Two of these carry the sliding bumper of a robotic mower; 100,000 a year. Each is fixed in the bumper and slides in the frame behind it.

Distances run rearward from the pin's seat in the bumper:
- Ahead of the seat, the bumper's plastic boss has an M5 thread, 14.5 mm deep.
- Two guides in the frame span 20 to 54 mm. Their holes are 7.2 mm wide and 6.24 mm high.
- A spring, 12 mm outside and 10 mm inside, fills the 20 mm between seat and front guide.
- An E-clip for a 5 mm groove stops the pin behind the rear guide. The stroke is 8 mm.
- A Ø6 × 3 mm magnet on the rear end passes under a Hall switch 77 mm back. At rest its middle stands 2.5 mm ahead of the switch.
- A 100 N push, 20 mm below the two pins, bends each with 1 N m.
- Wet grass, dirt, no lubrication.

A pin that slides in wet dirt shouldn't rust, and 304 stainless also hardly disturbs the magnet's field. At 100,000 a year it is cold headed, with thread and groove rolled, so there is almost no waste.

The Ø6 shank has 0.12 mm of play above and below in its guides, and 0.6 mm at each side, so the bumper can swing a little without jamming. The rear end lies 73 mm behind the seat, which puts the magnet's middle at 74.5 mm, the 2.5 mm ahead of the switch that is asked for.

A hexagon collar, 8 mm across flats and 4 mm long, seats on the boss and takes the spanner. Its corners measure 9.2 mm and fit inside the spring. The M5 end is 13 mm long for grip in plastic. Bending at the thread's root is 1,000 / 6.4 mm³ = 156 MPa, below the 205 MPa at which annealed 304 yields.

CAD program (build123d, mm):

```python
"""Guide pin. z runs forward from the seat in the bumper, into which it is screwed by its hexagon."""

import math
from build123d import *

GUIDE_D = 6
GUIDE_THREAD = 5
GUIDE_SEAT_Y = 502
GUIDE_REAR_Y = 448
GUIDE_END_Y = 429
GUIDE_GRIP = 13


def lean(height, draft):
    return abs(height) * math.tan(math.radians(draft))


def polar(r, count, start=0):
    return [(r * math.cos(a), r * math.sin(a)) for a in (math.radians(start + 360 * k / count) for k in range(count))]


def outline(corners, inset=0.0, z=0.0):
    """A wire through counter-clockwise corners (u, v, radius), set in by inset."""
    spots, runs = [Vector(c[0], c[1], z) for c in corners], []
    for k, p in enumerate(spots):
        a, b = (p - spots[k - 1]).normalized(), (spots[(k + 1) % len(spots)] - p).normalized()
        turn = math.atan2(a.cross(b).Z, a.dot(b))
        inward = Vector(-a.Y - b.Y, a.X + b.X).normalized()
        p += inward * inset / math.cos(turn / 2)
        if len(corners[k]) > 2 and corners[k][2]:
            r = max(corners[k][2] - math.copysign(1, turn) * inset, 0.4)
            reach, rise = r * math.tan(abs(turn) / 2), math.copysign(r / math.cos(turn / 2) - r, turn)
            runs.append((p - a * reach, p + inward * rise, p + b * reach))
        else:
            runs.append((p,))
    edges = []
    for run, after in zip(runs, runs[1:] + runs[:1]):
        edges += [Edge.make_three_point_arc(*run)] if len(run) == 3 else []
        edges.append(Edge.make_line(run[-1], after[0]))
    return Wire(edges)


def block(corners, z0, z1, draft=0.0, inset=0.0, at=Plane.XY):
    """The outline at z0, drawn to z1; it leans in by the draft."""
    if not draft:
        return at * Solid.extrude(Face(outline(corners, inset, z0)), (0, 0, z1 - z0))
    return at * Solid.make_loft([outline(corners, inset, z0), outline(corners, inset + lean(z1 - z0, draft), z1)], ruled=True)


def section(profile):
    """The half section of a round piece, from corners (r, z, radius)."""
    return Plane.XZ * Face(outline(profile))


GUIDE_CLIP_Y, GUIDE_COLLAR = GUIDE_REAR_Y - 0.1, (8, 4)  # the collar's width across flats, and its length


def rolled_blank(d, pitch):
    """The radius from which a thread is rolled; it stays for one pitch before a shoulder."""
    return round((d - 0.65 * pitch) / 2, 2)


def guide_pin_profile(rolled=True):
    blank = rolled_blank(GUIDE_THREAD, 0.8)
    thread = [(blank, 0.8), (GUIDE_THREAD / 2, 0.8), (GUIDE_THREAD / 2, GUIDE_GRIP - 0.5)] if rolled else [(blank, GUIDE_GRIP - 0.25)]
    r, collar, clip, end = GUIDE_D / 2, GUIDE_COLLAR[0] / math.sqrt(3), GUIDE_CLIP_Y - GUIDE_SEAT_Y, GUIDE_END_Y - GUIDE_SEAT_Y
    return [(0, end), (r - 0.4, end), (r, end + 0.4), (r, clip - 0.75), (2.5, clip - 0.75), (2.5, clip), (r, clip), (r, -GUIDE_COLLAR[1]), (collar + 0.1, -GUIDE_COLLAR[1]), (collar + 0.1, 0),
            (blank, 0), *thread, (2, GUIDE_GRIP), (0, GUIDE_GRIP)]


with BuildPart() as pin:
    revolve(section(guide_pin_profile()))
    add(block(polar(GUIDE_COLLAR[0] / math.sqrt(3), 6), GUIDE_END_Y - GUIDE_SEAT_Y, GUIDE_GRIP), mode=Mode.INTERSECT)

result = pin.part
```
